Over a robot's battery, one piece has to carry a sloping load tray and, at its rear, a block of charging contacts. Take x forward from the block's back face, y from the middle and z up from the steel deck. The deck has M6 threads at x 125 and 305, y ±238. The tray's M5 screws come down through a plastic hood at y ±195, and the hood's underside lies at z 274 for x 75 and at z 285 for x 405. The block takes M5 screws at y ±86, z 147 and 182. Six live contact screws stick out of its back at y ±55, z 129, 167 and 196. The battery fills x 100 to 410, y ±185, up to z 240, and the hood leaves ±245 at the top. The battery stands on two bearers welded to the deck, which fill x 103 to 331 and y 174 to 214 on each side, up to z 40. The tray bears 300 N, and the robot backs against sprung contacts. 300 a year.

The tray's screws lie only 23 mm inside the outer faces of the legs, so the load goes almost straight down and 3 mm sheet is enough. One laser-cut blank of S235 makes the whole bridge: a top that lies 2° off level under the hood, two legs, two feet turned outward, and a rear flange that stands upright against the block.

The legs pass the battery with 30 mm to spare on each side, and the top clears it by about 32 mm. The battery's bearers are much closer: the legs pass them with only 1 mm on each side, so the bridge is centred over them before its screws are tightened. Each leg narrows from 375 mm at the top to 230 mm at its foot. The rear flange has an opening from y −69 to 69, so that no live contact screw touches the steel.

Four clinch nuts under the top take the tray's screws from above, since nobody can hold a nut over the battery. They go in after zinc plating. The feet have 8 mm holes for M6 screws, which takes up the bends' tolerance. A cap head 10 mm wide would bear on only 28 mm² round such a hole, and at 9 kN of preload sink into its rim with over 300 MPa, where S235 yields at 235. So each screw has a steel washer under its head, 12 mm wide and 1.6 mm thick, which spreads the force over 63 mm², at 143 MPa. An M6 x 12 screw still reaches 7.4 mm into the deck. The feet are bent first.

CAD program (OpenSCAD, mm):

```openscad
// Battery bridge. Carries the bottom tray through the hood, and the charging block.
//
// The origin lies on the floor, amid the robot: the block's back face is at x = -815, and the steel deck at z = 128.

$fn = 96;
eps = 0.01;

SIDES = [-1, 1];
CLEAR_5 = 5.5;
LEDGE_Z = 128;
HOOD_WALL = 3.2;
CHARGE_HALF = 97;
CHARGE_Z = [237, 343];
CHARGE_X = -830;
CHARGE_T = 15;
CHARGE_BARS = [[324, 12], [295, 12], [257, 18]];
BAR_SCREW_Y = 55;
CHARGE_SCREWS = [for (s = SIDES, z = [275, 310]) [s * 86, z]];
BRIDGE_X = [-720, -490];
BRIDGE_HALF = 218;
BRIDGE_T = 3;
BRIDGE_FRONT = -385;
BRIDGE_SCREWS = [for (x = [-690, -510], s = SIDES) [x, s * 238]];
TRAY_TILT = 2;
TRAY_X = -800;
TRAY_Z = 403;
TRAY_SCREWS = [for (u = [60, 390], s = SIDES) [u, s * 195]];

CLINCH_HOLE = 6.4;

t = BRIDGE_T;  // also the inner radius of each bend
half = BRIDGE_HALF - 2 * t;
nose = CHARGE_HALF + 12;

// Between (x, z) and the panel's own frame, which lies on its underside.
function to_top(x, z) =
    let (dx = x - TRAY_X, dz = z - TRAY_Z)
    [dx * cos(TRAY_TILT) + dz * sin(TRAY_TILT),
     dz * cos(TRAY_TILT) - dx * sin(TRAY_TILT) + HOOD_WALL + t];

function from_top(u, w) =
    let (h = w - HOOD_WALL - t)
    [TRAY_X + u * cos(TRAY_TILT) - h * sin(TRAY_TILT),
     TRAY_Z + u * sin(TRAY_TILT) + h * cos(TRAY_TILT)];

rear = to_top(BRIDGE_X[0] - 40, TRAY_Z)[0];
front = to_top(BRIDGE_FRONT, TRAY_Z)[0];
tip = to_top(CHARGE_X + CHARGE_T + 2 * t, TRAY_Z - 3 * t)[0];

module on_tray() {
    translate([TRAY_X, 0, TRAY_Z]) rotate([0, -TRAY_TILT, 0]) children();
}

module on_top() {
    on_tray() translate([0, 0, -HOOD_WALL - t]) children();
}

// One skin of a bend, with a short straight run at each end.
function skin(r, angle, steps = 24) = concat(
    [[-eps, r]],
    [for (i = [0 : steps]) r * [sin(angle * i / steps), cos(angle * i / steps)]],
    [r * [sin(angle), cos(angle)] + eps * [cos(angle), -sin(angle)]]);

// The section of a bend about the origin, from a sheet on the left, downward.
module bend(angle) {
    inner = skin(t, angle);
    polygon(concat(skin(2 * t, angle), [for (i = [len(inner) - 1 : -1 : 0]) inner[i]]));
}

// A plain flange as long as its edge, with its far corners rounded.
module lip(length, height, corner) {
    hull() {
        translate([-length / 2, 0]) square([length, height - corner]);
        for (s = SIDES)
            translate([s * (length / 2 - corner), height - corner]) circle(corner);
    }
}

module panel() {
    on_top() linear_extrude(t)
        polygon([[tip, nose], [tip + 10, nose], [rear, half], [front, half],
                 [front, -half], [rear, -half], [tip + 10, -nose], [tip, -nose]]);
}

module leg() {
    foot_z = LEDGE_Z + 2 * t;
    length = BRIDGE_X[1] - BRIDGE_X[0];
    on_top() {
        translate([rear, half, -t]) rotate([90, 0, 90])
            linear_extrude(front - rear) bend(90);
        translate([0, BRIDGE_HALF, 0]) rotate([90, 0, 0]) linear_extrude(t)
            polygon([[rear, -t], [front, -t], [front, -t - 10],
                     to_top(BRIDGE_X[1], foot_z), to_top(BRIDGE_X[0], foot_z),
                     [rear, -t - 10]]);
    }
    translate([BRIDGE_X[0], BRIDGE_HALF + t, foot_z]) rotate([90, 0, 90])
        linear_extrude(length) rotate(180) bend(90);
    translate([BRIDGE_X[0] + length / 2, BRIDGE_HALF + t, LEDGE_Z])
        linear_extrude(t) lip(length, 30, 4);
}

module charge_plate() {
    hinge = from_top(tip, -t);
    on_top() translate([tip, -nose, -t]) rotate([90, 0, 180])
        linear_extrude(2 * nose) bend(90 - TRAY_TILT);
    translate([hinge[0] - t, 0, hinge[1]]) rotate([-90, 0, 90])
        linear_extrude(t) lip(2 * nose, TRAY_Z - CHARGE_Z[0], 6);
}

module charge_window() {
    low = CHARGE_BARS[2][0] - 10;
    high = CHARGE_BARS[0][0] + 12;
    wide = BAR_SCREW_Y + 14;
    translate([CHARGE_X, 0, 0]) rotate([90, 0, 90]) linear_extrude(30)
        offset(r = 6) offset(delta = -6)
            translate([-wide, low]) square([2 * wide, high - low]);
}

difference() {
    union() {
        panel();
        for (m = [0, 1]) mirror([0, m, 0]) leg();
        charge_plate();
    }
    on_tray() for (p = TRAY_SCREWS)
        translate([p[0], p[1], -HOOD_WALL - t - 1])
            cylinder(d = CLINCH_HOLE, h = HOOD_WALL + t + 1);
    for (p = BRIDGE_SCREWS)  // for M6, with a 12 mm washer under each head
        translate([p[0], p[1], LEDGE_Z - eps]) cylinder(d = 8, h = t + 2 * eps);
    for (p = CHARGE_SCREWS)
        translate([CHARGE_X, p[0], p[1]]) rotate([0, 90, 0]) cylinder(d = CLEAR_5, h = 30);
    charge_window();
}
```
